Where two links of a robot arm meet, sixteen sunk screw heads stand round a neck 109 mm in diameter, and this part covers them; each arm has three such places, so 9,000 are needed a year. The neck is exposed for 9 mm between a fixed shoulder, 111 or 113 mm across, and the 114 mm rim of a housing that turns against it. The cover may stand up to 3 mm proud, must not touch the turning rim, and has to bare the screws and cover them again without tools when the joint is serviced, indoors among dust and oily hands.

A cover that moves without tools wants to be elastic, so I make it a plain closed band of NBR, which tolerates oil. It waits on the housing while the links are joined, then rolls over the screw heads. The free bore is 106.3 mm, 2.5% under the neck, so it grips by its own stretch and needs no groove or glue. It is 8.7 mm wide in a 9 mm space: pushed against the fixed shoulder, it leaves 0.3 mm to the turning rim. The outside is moulded at 114 mm and grows by about 2.6 mm when stretched, so it stands 1.3 mm proud of the rim and at most 2.8 mm proud of the shoulder, within the limit. Nearly 4 mm of rubber is stiff enough to lie flat over the countersinks. The plain rectangular section suits compression moulding, with simple plates as the tool.

CAD program (CadQuery, mm):

```python
"""Large seam ring."""

import cadquery as cq

STRETCH = 0.975  # a seam ring's free bore, as a share of its neck

BAND, BAND_R = 9, 57
NECK_R = 54.5

inner = STRETCH * NECK_R
outer = BAND_R
height = BAND - 0.3

ring = cq.Workplane("XY").circle(outer).circle(inner).extrude(height)

result = ring
```
